Two soft jaws on a sprung bar hold a phone on a drone's remote; 1,000,000 a year. The phone lies on two rails and is up to 10 mm thick. Take heights from the top of the rails, and depths from the bar's inner face, toward the phone. Each jaw sits in a recess of the bar, 10.4 mm wide and 0.5 mm deep, that begins at 1.4 mm and is open at the bar's upper edge, at 12.3 mm. Round the end of each rail the bar has a boss, which reaches 3 mm toward the phone and whose top is at 1.1 mm. The bar pulls each jaw against the phone's edge with 5 to 6 N. The phone must not be scratched, and must not lift out when the remote is shaken or tipped. Sun, sweat and daily use are to be expected.

Friction and a lip share the work. I press the jaw in EPDM, which grips glass and metal without marking them and stands sunlight. It is one profile, 10.4 mm wide, parted across its middle, and it is bonded into the recess over its whole back.

At its foot the face stands 0.5 mm out from the bar, which keeps the phone's side off the hard plastic. Up to 9.5 mm it leans over the phone by 0.35 mm, or 2.5°, so that the pull also presses the phone lightly onto the rails.

The phone's underside is not yet safe, for it depends on the bar. With their tops at 1.1 mm, the two hard bosses catch it, and lift it about 1 mm off the rails and as much further into the lip. I ask the bar's designer to cut these tops flat before the bar is made, 0.2 mm below the top of the rails. The cut opens each boss over its rail, about 2 mm wide, and leaves the rail bonded round five sixths of its girth. It would also bare the end of the steel pin that stands upright through the rail there and holds its spring, right under the phone's edge. So I ask too that each rail be bonded in a quarter turn round, with its pin level and both ends of the pin inside the boss. The jaw is drawn for a phone that lies on the rails, and stays as it is.

Above 9.5 mm the face runs out into a lip. On the rails, a 10 mm phone ends 0.5 mm above that bend, where the lip has come out by only 0.3 mm: a rounded edge clears it, and a sharper one meets soft rubber that presses it down. At the top it reaches 2.1 mm from the bar, 1.6 mm further than the foot. A phone that starts to lift meets the lip. Its corners are rounded by 0.4 and 0.5 mm. The top ends flush with the bar's edge, so nothing catches in a bag.

The part in build123d (millimetres):

```python
"""Clamp jaw. The top of the rails is at z = -5.2 and the bar's inner face at y = 50.4; the phone lies toward -y."""

import math
from build123d import *

JAW_W = 10.4
JAW_BACK = 50.9
JAW = [(JAW_BACK, -3.8), (49.9, -3.8), (49.55, 4.3, 1), (48.45, 5.9, 0.5), (48.3, 7.1, 0.4), (JAW_BACK, 7.1)]


def sin(angle):
    return math.sin(math.radians(angle))


def tan(angle):
    return math.tan(math.radians(angle))


def side_on(x):
    """The plane at x, with y and z as its own axes; it faces +x."""
    return Plane.YZ.offset(x)


def outline(corners, plane=Plane.XY):
    """A sketch through corners (u, v) or (u, v, radius)."""
    at, bends, edges = [Vector(c[0], c[1]) for c in corners], [], []
    for k, (corner, p) in enumerate(zip(corners, at)):
        a, b = (at[k - 1] - p).normalized(), (at[(k + 1) % len(at)] - p).normalized()
        r, half = corner[2] if len(corner) > 2 else 0, abs(a.get_angle(b)) / 2
        bends.append((p + a * (r / tan(half)), p + (a + b).normalized() * (r / sin(half) - r), p + b * (r / tan(half))) if r else (p,))
    for bend, following in zip(bends, bends[1:] + bends[:1]):
        if len(bend) > 1:
            edges.append(Edge.make_three_point_arc(*bend))
        if (following[0] - bend[-1]).length > 1e-6:
            edges.append(Edge.make_line(bend[-1], following[0]))
    face = Face(Wire(edges))
    return plane.from_local_coords(face if face.normal_at().Z > 0 else -face)


with BuildPart() as jaw:
    extrude(outline(JAW, side_on(0)), JAW_W / 2, both=True)

result = jaw.part
```
